A tilting cooker housing hangs between two bearings. On the undriven side, this part is the pivot and also the way in for the cables. Distances run outward from the housing hub's outer face, in mm.

- Hub: bore 45, 53 deep, with an M10 set screw at −20.
- Shaft seal, 50 mm lip, at 6.5 to 14.5.
- Bearing, bore 50, at 24.5 to 76; two set screws grip the shaft near its outer end.
- A plastic tube, 32 inside and 36 outside, lines the way through. Its flange, 39.5 × 2, is at the outer end. A cable disc with a spigot 40.1 × 20 is pressed in over it, its plate starting at 78.
- The part goes in from outside, after the housing is in place.
- Load: 1,000 N at the bearing's middle, 44.
- Tilting at 9°/s; wash water on the housing side. 200 a year.

The cable tube decides the bore: 36 mm right through. At the outer end it widens to 40 mm for 22 mm, which takes the tube's 2 mm flange and the disc's 20 mm spigot.

Outside there are two diameters. A 45 mm root, 50 mm long, slides into the hub with 0.03 mm of play. The 50 mm journal runs 78 mm outward under seal and bearing. The shoulder between them stops against the hub, so the part goes in from outside and finds its own depth.

Strength is no problem. At the hub's face 1,000 N × 44 mm acts on a 45/36 ring with a section modulus of 5,280 mm³, or about 8 MPa. That allows 304 stainless, which stands the wash water. I turn it from hollow bar, so little is bored away, and grind the outside for seal and bearing. Under the bearing's set screws 5 mm of wall remains.

CAD program (FreeCAD, mm):

```python
"""Idle trunnion. z runs outward from its inner end; the hub's outer face lies at z = 50.

HUB_END and TRUNNION_X, the places of that face and of the inner end, are measured from the cooker's middle.
"""

import FreeCAD as App
import Part
from FreeCAD import Vector

SLIP = 0.03


def lathe_outline(steps, bevel, inside=False):
    """(diameter, z) along steps of (diameter, from, to); each outer corner is chamfered by bevel."""
    sign, points = (-1 if inside else 1), []
    for k, (d, z0, z1) in enumerate(steps):
        for z, way, j in ((z0, 1, k - 1), (z1, -1, k + 1)):
            drop = sign * (d - steps[j][0]) / 2 if 0 <= j < len(steps) else 2 * bevel
            c = round(min(bevel, drop / 2), 2) if drop > 0.3 else 0
            points += [(d - sign * 2 * c, z), (d, z + way * c)][::way] if c else [(d, z)]
    return points


def turned_section(outside, inside=(), bevel=0.5):
    """The half section of a turned piece about z, with lead-in chamfers on every shaft end, bore and shoulder."""
    bore = lathe_outline(inside, bevel, True) if inside else [(0, outside[0][1]), (0, outside[-1][2])]
    points = [Vector(d / 2, 0, z) for d, z in lathe_outline(outside, bevel) + bore[::-1]]
    return Part.Face(Part.makePolygon(points + points[:1]))


HUB_END = 350
HUB_BORE = 45
TRUNNION_X = 300
TRUNNION_D = 50
SHOULDER_Z = 128
IDLE_BORE = 36
TRUNNION_ROOT = [(HUB_BORE - SLIP, 0, HUB_END - TRUNNION_X), (TRUNNION_D - 0.02, HUB_END - TRUNNION_X, SHOULDER_Z)]
DISC_SPIGOT = 20
FLARE, DISC_SEAT = 2, 40  # a PTFE tube lines the bore; the cable disc holds its flange against the step
SEAT_Z = SHOULDER_Z - DISC_SPIGOT - FLARE
IDLE_TRUNNION = (TRUNNION_ROOT, [(IDLE_BORE, 0, SEAT_Z), (DISC_SEAT, SEAT_Z, SHOULDER_Z)])

trunnion = turned_section(*IDLE_TRUNNION, 1).revolve(Vector(0, 0, 0), Vector(0, 0, 1), 360)

result = trunnion
Part.show(result)
```
